The rear cover of a robot's control box has to come off for repairs and seal against greenhouse damp, but the box's wall is only 1.52 mm thick and offers no thread. This piece sits inside that wall, which measures 343 x 225 mm inside with 18.5 mm corners, and gives the cover something to screw to. The 1.52 mm cover seats on the wall's edge, with foam squeezed to 2 mm between it and this piece, and its six M4 x 8 screws go in from behind, 10 mm inside the box's outer edge at top and bottom: 140 mm to each side of the middle, and 20 mm to its right as seen from the front. Hands and a screen clamp must pass through the middle; 50 a year.

Threads and a sealing face are both wanted just inside the wall, so one flat ring provides both. It is laser-cut from 4.76 mm mild steel, tapped, welded in 2 mm below the wall's edge and powder-coated with the box.

The thickness follows from the screws: 8 mm less 1.52 of cover and 2 of foam leaves 4.48 mm of thread, which the ring just holds. Nuts pressed into thin sheet would need a folded flange at rounded corners.

Outside, the ring is 0.2 mm smaller than the wall all round, so it drops in and still welds with a small gap. The weld must be tight all round: the foam seals on the ring alone, and damp that gets past the cover's edge would otherwise enter through this gap. The band is 16 mm wide, enough for foam on both sides of a screw, and leaves an opening of about 310 x 192 mm for hands.

Six M4 threads lie along the two long sides. The short sides have none and rely on the cover's stiffness, so their seal needs a drip test.

The model, in build123d:

```python
"""Console rim. Seen from the box's front, x runs to the right and y up; z = 0 is the face under the foam."""

from build123d import *

sheet = 1.52
strip = 4.76
console_w = 346
console_h = 228
console_r = 20
rim_w = 16
back_holes = [(x, s * (console_h / 2 - 10)) for x in (-140, 20, 140) for s in (-1, 1)]
Z = Vector(0, 0, 1)
HANG = (Align.CENTER, Align.CENTER, Align.MAX)


def on(point, way, x=None):
    """The place at point whose z axis runs along way."""
    return Plane(origin=point, x_dir=x, z_dir=way).location


def holes(d, depth, points, way=Z):
    """Holes from points on a face that looks along way."""
    with Locations(*[on(p, way) for p in points]):
        Cylinder(d / 2, depth, align=HANG, mode=Mode.SUBTRACT)


def at_z(points, z):
    return [(x, y, z) for x, y in points]


def rim_outline():
    inset = sheet + 0.2
    with BuildSketch() as outline:
        RectangleRounded(console_w - 2 * inset, console_h - 2 * inset, console_r - inset)
        RectangleRounded(console_w - 2 * inset - 2 * rim_w, console_h - 2 * inset - 2 * rim_w, 8, mode=Mode.SUBTRACT)
    return outline.sketch


with BuildPart() as piece:
    extrude(rim_outline(), amount=strip)
    holes(4, strip, at_z(back_holes, strip))

result = piece.part
```
